Every driverless stacker has to show its maker, type, serial number, mass, rated load and battery data where a person standing beside it can read them. The label goes on a flat, powder-coated steel side plate, in a free field 195 mm wide and 185 mm high, low on the truck's side. It must last the truck's life in a dry hall with passing traffic and wiping, and must not catch clothing; 300 are needed a year.

The label carries nothing, so only legibility and wear decide. A size of 106 x 72 gives eleven lines at a pitch of 6 mm, enough for the data, and fits the field with room all round.

Aluminium does not rust when wiped or scratched. At 0.5 mm it is stiff enough to stay flat, yet hardly stands proud of the side. It is glued over its whole back, so it has no holes and no screw heads, and the coating under it stays whole.

The corners are rounded to 4, since a sharp corner of thin sheet lifts and catches cloth. Laser cutting needs no die for so few.

CAD program (build123d, mm):

```python
"""Rating plate."""

import math
from build123d import *

RATING_SIZE = (106, 72)
RATING_T = 0.5
CUT = Mode.SUBTRACT


def corners(w, h, at=(0, 0), r=0):
    return [(at[0] + a * w / 2, at[1] + b * h / 2, *([r] if r else [])) for a, b in ((-1, -1), (1, -1), (1, 1), (-1, 1))]


def rounding(before, at, after, r):
    """Start, middle and end of the arc of radius r in a corner."""
    a, b = (before - at).normalized(), (after - at).normalized()
    half = math.radians(a.get_angle(b)) / 2
    return at + a * (r / math.tan(half)), at + (a + b).normalized() * (r / math.sin(half) - r), at + b * (r / math.tan(half))


def edges_through(points, closed):
    spots = [Vector(*p[:2]) for p in points]
    turns = [rounding(spots[k - 1], s, spots[(k + 1) % len(spots)], p[2]) if len(p) > 2 and p[2] else (s, None, s) for k, (s, p) in enumerate(zip(spots, points))]
    edges = []
    for k, (start, middle, end) in enumerate(turns):
        if middle is not None:
            edges.append(Edge.make_three_point_arc(start, middle, end))
        following = turns[(k + 1) % len(turns)][0]
        if (closed or k < len(turns) - 1) and (following - end).length > 1e-6:
            edges.append(Edge.make_line(end, following))
    return edges


def outline(points):
    """A face inside the points; a third number rounds that corner."""
    return Face(Wire(edges_through(points, True)))


def prism(face, low, high, plane=Plane.XY, mode=Mode.ADD):
    """Extrudes a face, or an outline's points, between two heights above a plane."""
    face = outline(face) if isinstance(face, list) else face
    extrude(plane.offset(low) * face, amount=high - low, dir=plane.z_dir, mode=mode)


def rounds(d, spots, low, high, plane=Plane.XY, mode=Mode.ADD):
    add([Solid.make_cylinder(d / 2, abs(high - low), Plane(plane.from_local_coords((u, v, min(low, high))), z_dir=plane.z_dir)) for u, v in spots], mode=mode)


def holes(d, spots, low, high, plane=Plane.XY):
    rounds(d, spots, low, high, plane, CUT)


def plate(points, t, *drilled):
    """A flat piece with through holes, given as (diameter, places)."""
    with BuildPart() as flat:
        prism(points, 0, t)
        for d, spots in drilled:
            holes(d, spots, 0, t)
    return flat.part


result = plate(corners(*RATING_SIZE, r=4), RATING_T)
```
